- Carries the price and barcode on a hand tool in the shop, and must stay on when customers handle it.
- It goes round a bar at the tail of the tool's handle, about 12.5 mm thick and 4.7 mm deep, with rounded edges.
- Beside the bar is a slot about 23 mm long and 8 to 10 mm high, which also takes the shop's 6 mm peg.
- Print area: at least 22 x 25 mm, flat.
- Fitted by hand at the end of assembly, without tools; the buyer tears or cuts it off.
- Dry indoor use, low price, 50,000 a year.

A single piece of label card, 0.3 mm thick, does the whole job without string or a plastic tie. It is cut on a steel-rule die, and its tail carries adhesive under a liner.

The flag is 24.5 mm wide and 38.5 long, with its far corners cut off. About 29 mm of that length keeps the full width, which covers the print area. Neck and tail are 17.5 mm wide, so they pass flat through the 23 mm slot.

The neck curls round the bar at an inside radius of 7.5 mm. The bar's corners reach less than 7 mm from the loop's middle, so the card isn't strained over them. A crease then turns the 20 mm tail flat under the flag, where it sticks over 20 x 17.5 mm. The closed loop can't slip off the bar unless the card tears or the glue lets go. It hangs nearly 6 mm into the slot, so the card must give way to the peg.

The model, in CadQuery:

```python
"""Hang tag. The neck runs from the flag round the loop and up to a crease; its tail, no wider, passes flat through the slot and is stuck under the flag."""

from math import cos, radians, sin
import cadquery as cq

TAG_W, TAG_L, TAG_NECK, TAG_CORNER, TAG_SHOULDER, TAG_LOOP_R = 24.5, 38.5, 17.5, (5.3, 7), 2, 7.5
TAG_T, TAG_TAIL, TAG_CREASE, TAG_CREASE_R = 0.3, 20, 120, 1
TAG_BENDS = TAG_LOOP_R + TAG_CREASE_R + TAG_T
TAG_RISE = (TAG_BENDS * cos(radians(TAG_CREASE)) + TAG_LOOP_R - TAG_CREASE_R - TAG_T) / sin(radians(TAG_CREASE))  # loop to crease
TAG_ROOT = TAG_BENDS * sin(radians(TAG_CREASE)) + TAG_RISE * cos(radians(TAG_CREASE))  # where the flag begins


def tag_flag():
    """One side of the flag, from its neck outward."""
    return [(TAG_NECK / 2, 0), (TAG_W / 2, TAG_SHOULDER), (TAG_W / 2, TAG_L - TAG_CORNER[1]), (TAG_W / 2 - TAG_CORNER[0], TAG_L)]


def on_loop(radius):
    """Where the loop ends, at this radius."""
    a = radians(TAG_CREASE - 90)
    return (radius * cos(a), radius * sin(a))


def on_crease(radius, angle):
    """A point of the crease, at this radius and angle."""
    a = radians(angle)
    return (TAG_ROOT + radius * cos(a), TAG_LOOP_R - TAG_CREASE_R - TAG_T + radius * sin(a))


loop_out, crease_out = TAG_LOOP_R + TAG_T, TAG_CREASE_R + TAG_T
crease_start, crease_mid = 90 + TAG_CREASE, 90 + TAG_CREASE / 2

# loop, rise, crease and tail
strip = (
    cq.Workplane("YZ")
    .moveTo(0, TAG_LOOP_R)
    .threePointArc((0, -TAG_LOOP_R), on_loop(TAG_LOOP_R))
    .lineTo(*on_crease(crease_out, crease_start))
    .threePointArc(on_crease(crease_out, crease_mid), (TAG_ROOT, TAG_LOOP_R))
    .lineTo(TAG_ROOT + TAG_TAIL, TAG_LOOP_R)
    .lineTo(TAG_ROOT + TAG_TAIL, TAG_LOOP_R - TAG_T)
    .lineTo(TAG_ROOT, TAG_LOOP_R - TAG_T)
    .threePointArc(on_crease(TAG_CREASE_R, crease_mid), on_crease(TAG_CREASE_R, crease_start))
    .lineTo(*on_loop(loop_out))
    .threePointArc((0, -loop_out), (0, loop_out))
    .close()
    .extrude(TAG_NECK / 2, both=True)
)

# flag, with the flat of the neck
side = [(TAG_NECK / 2, -TAG_ROOT), *tag_flag()]
flag = (
    cq.Workplane("XY", origin=(0, TAG_ROOT, TAG_LOOP_R))
    .polyline(side + [(-x, y) for x, y in reversed(side)])
    .close()
    .extrude(TAG_T)
)

result = strip.union(flag)
```
